Two ball bearings on one shaft must keep their inner rings a fixed distance apart.

- The facing sides of the inner rings are 13 mm apart. Each has a 20 mm bore and a 23.8 mm outer land; beyond that lie the shields, which must not be touched.
- The shaft between them is at most 20.011 mm across.
- A still spring washer with a 26.4 mm bore surrounds the rear end. The part turns inside it at up to 275 rpm.
- Screws clamp the row of rings with up to 3 kN.
- It is slid on by hand from the rear, either way round.
- The motor is used indoors and is never opened for greasing.
- 1,500 a year are needed.

A plain sleeve does this job. It is turned from 303 stainless tube, parted off and faced to length in a collet, and needs no coating that could flake into the bearings.

The length is 13 mm. The outside is 23.5 mm, just within the 23.8 mm land, so it bears on the inner rings without reaching the shields. It also turns 1.45 mm clear of the spring washer.

The 20.1 mm bore slides over the largest shaft by hand. That leaves a 1.7 mm wall. Under 3 kN, its end faces, 86 mm² between the chamfers, see 35 MPa, so it shortens very little.

Both ends have the same small chamfers, inside and outside, so it cannot be fitted the wrong way round.

CAD program (OpenSCAD, mm):

```openscad
// Bearing spacer.

$fn = 96;

LEAD_IN = 0.3;
EDGE = 0.15;
BEARING_W = 7;
FRONT_BEARING_Z = -29;
REAR_BEARING_Z = -9;
ABUT_D = 23.5;  // whatever bears on an inner ring
SPACER_BORE = 20.1;
SPACER_L = REAR_BEARING_Z - FRONT_BEARING_Z - BEARING_W;
SPACER_SECTION = [
    [ABUT_D, 0, EDGE],
    [ABUT_D, SPACER_L, EDGE],
    [SPACER_BORE, SPACER_L, LEAD_IN],
    [SPACER_BORE, 0, LEAD_IN]
];

function corner_point(c) = [c[0] / 2, c[1]];

function toward(p, q, distance) = p + (q - p) / norm(q - p) * distance;

// The corners of a half section as [radius, station], each chamfer drawn out.
function chamfered(corners) =
    let (n = len(corners))
    [
        for (k = [0 : n - 1], step = [n - 1, 1])
            toward(corner_point(corners[k]),
                   corner_point(corners[(k + step) % n]),
                   corners[k][2])
    ];

module spacer() {
    rotate_extrude()
        polygon(chamfered(SPACER_SECTION));
}

spacer();
```
